A skimmer's lower pulley turns slowly under coolant, on a pin between two fork legs.

Datum: the middle of the pulley's width.

- Pulley bore 6.2 mm, width 33 mm; it turns at about 36 rpm.
- Fork legs from 17 to 19.5 mm on each side, with 6.4 mm holes.
- The pin must stay in by itself, yet come out when the pulley is renewed.
- Pin and whatever retains it pass, with the fork, through a round opening of 50.8 mm.
- Load at the middle: belt pull of 32 N, with a knock of 50 N on top.
- Water-based coolant and oil to 70 °C.
- Production: 1,500 a year.

A 6 mm pin suits the bore, with 0.2 mm left for oil and swelling. Taken at the middle of the span, the load gives 82 × 36.5 / 4 = 750 N mm, or 35 MPa, so nothing thicker is needed. Bright bar in 303 is already to size and cuts freely; only the ends are turned.

Each end has a groove, 5 mm in diameter and 0.75 mm wide, for a standard E-clip. It begins 21.35 mm from the middle. That leaves room for a 1.6 mm washer against the leg, with 0.25 mm of play. The grooves lie outside the legs, where the pin no longer bends.

The length is 48 mm. This keeps 1.9 mm of metal beyond each groove, and the end's edge stays about 24.2 mm from the middle, inside the opening's 25.4. Both ends are alike, so one program turns them, and the pin fits either way round.

The model, in CadQuery:

```python
"""Axle."""

import cadquery as cq

FORK_T = 2.5
TAIL_W = 33
EDGE = 0.3
FORK_GAP = TAIL_W + 1
AXLE_D = 6
AXLE_L = 48
WASHER_T = 1.6
GROOVE_D = 5
GROOVE_W = 0.75
GROOVE_AT = FORK_GAP / 2 + FORK_T + WASHER_T + 0.25

axle = (
    cq.Workplane("XY")
    .circle(AXLE_D / 2)
    .extrude(AXLE_L / 2, both=True)
    .faces("|Z")
    .edges()
    .chamfer(EDGE)
)

for z in (-GROOVE_AT - GROOVE_W, GROOVE_AT):
    groove = (
        cq.Workplane("XY", origin=(0, 0, z))
        .circle(AXLE_D)
        .circle(GROOVE_D / 2)
        .extrude(GROOVE_W)
    )
    axle = axle.cut(groove)

result = axle
```
